Job: press a power cable onto its seat in an outdoor terminal, and release it again years later.

- It runs in an aluminium nut with M12 x 1.5 thread, 12 mm thick. The nut's top is 32 mm above the cable's seat, and a nylon eye round the screw takes up the next 2.7 mm.
- The seat is a shallow V along the cable. Its sides rise 1 in 3, and heights are taken from its lowest line.
- Cables range from 6 AWG, under 5 mm across, to 17.3 mm. All must be clamped before the head meets the eye.
- It is turned from the front with a half-inch (12.7 mm) socket and tightened to 25 N m.
- The box's cover is 76 mm above the seat. With the largest cable clamped, at least 10 mm must stay free below it.
- The end turns on bare strands and must not cut them.
- Damp air, no direct rain.
- 160,000 a year.

The smallest cable sets the length. From the eye's top to the seat is 34.7 mm, and the screw is 34 mm long under its head, so the head would let it close to 0.7 mm from the bare seat. The rim of its 9 mm end meets the sides of the V first, 4.5 / 3 = 1.5 mm above the lowest line, which is still well below the smallest cable. The largest cable rests on the sides of the V, which lifts its top to 17.8 mm. The head's top then stands about 17.8 + 34 + 6 = 58 mm above the seat, which leaves about 18 mm to the cover.

The screw is cold headed from 23MnB4 with a rolled thread, hardened to 28 HRC and zinc plated. At this number, heading wastes far less steel and time than turning from bar.

Tightening to 25 N m gives 25 / (0.2 x 0.012) = 10.4 kN. Over the thread's 88 mm² that is 118 MPa, which is light for this steel.

The head is a plain hexagon, 12.7 mm across flats and 6 mm high. The end is a flat 9 mm across with a 1.5 mm chamfer, so it slides on the strands without a cutting edge.

CAD program (CadQuery, mm):

```python
"""Lug screw. The origin is on the axis at the underside of the head, not at the cable's seat; z points away from the cable."""

import math

import cadquery as cq

SCREW_D = 12
SCREW_PITCH = 1.5
SCREW_L = 34
SCREW_AF = 12.7
SCREW_HEAD = 6


def turned(*profile):
    """Solid of revolution about z, from corners (r, z)."""
    return cq.Workplane("XZ").polyline(profile).close().revolve(360, (0, 0, 0), (0, 1, 0))


SCREW_PROFILE = [(0, -SCREW_L), (4.5, -SCREW_L), (SCREW_D / 2, 1.5 - SCREW_L), (SCREW_D / 2, -SCREW_PITCH), (5.5, -SCREW_PITCH), (5.5, 0),
                 (6.3, 0), (7.4, 0.6), (7.4, SCREW_HEAD - 0.6), (6.3, SCREW_HEAD), (4.5, SCREW_HEAD), (3.5, SCREW_HEAD - 1), (0, SCREW_HEAD - 1)]

screw = turned(*SCREW_PROFILE).intersect(
    cq.Workplane("XY")
    .polygon(6, SCREW_AF / math.cos(math.pi / 6))  # 1/2 inch socket
    .extrude(SCREW_L, both=True)
)

result = screw
```
